The round top of our robot overhangs its rear cross beam, and someone may stand a 200 kg load on the very edge. Two supports run back from the beam under the top, 100 either side of the middle, and share that load.

- Datum: the rear face of the beam, a 40 × 40 × 3 stainless tube. The support starts there.
- The edge of the top is 360 behind the datum. A 5 mm stainless plate lies on the beam and the supports and ends 318 behind the datum on the middle line; its edge has a radius of 498. Keep the support under it.
- A small lug for a spring buffer is welded to the support's underside, 40 below the plate.
- Damp barn air, hosing.

200 a year.

Each support is a cantilever with half of 1,960 N at 360 mm, so 353 N m at the beam. The height of 40 is given by the plate above and the lug below.

I take 40 × 40 × 3 square tube in stainless 304, the beam's own section. It has 4,860 mm³, so the stress at the root is 73 MPa, about a third of yield. It meets the beam flush above and below, so it can be welded all round, and the shop stocks one tube less.

The length is 300. The outer corner then lies at radius 495 from the robot's centre, just inside the plate's edge at 498. The last 60 mm to the edge is left to the top itself. Two square saw cuts finish the piece; it has no holes.

The model, in CadQuery:

```python
"""Tail tube, along x and centred on the origin; the beam's rear face, the datum, is at x = -150."""

import cadquery as cq

EYE_REAR = 160
TUBE = 40
TUBE_WALL = 3
TUBE_R = 4
OUTRIGGER_END = 480
TAIL_TUBE_L = OUTRIGGER_END - EYE_REAR - TUBE / 2
length = TAIL_TUBE_L

bore = (
    cq.Workplane("YZ")
    .rect(TUBE - 2 * TUBE_WALL, TUBE - 2 * TUBE_WALL)
    .extrude(length / 2, both=True)
    .edges("|X")
    .fillet(TUBE_R - TUBE_WALL)
)
tube = (
    cq.Workplane("YZ")
    .rect(TUBE, TUBE)
    .extrude(length / 2, both=True)
    .edges("|X")
    .fillet(TUBE_R)
    .cut(bore)
)

result = tube
```
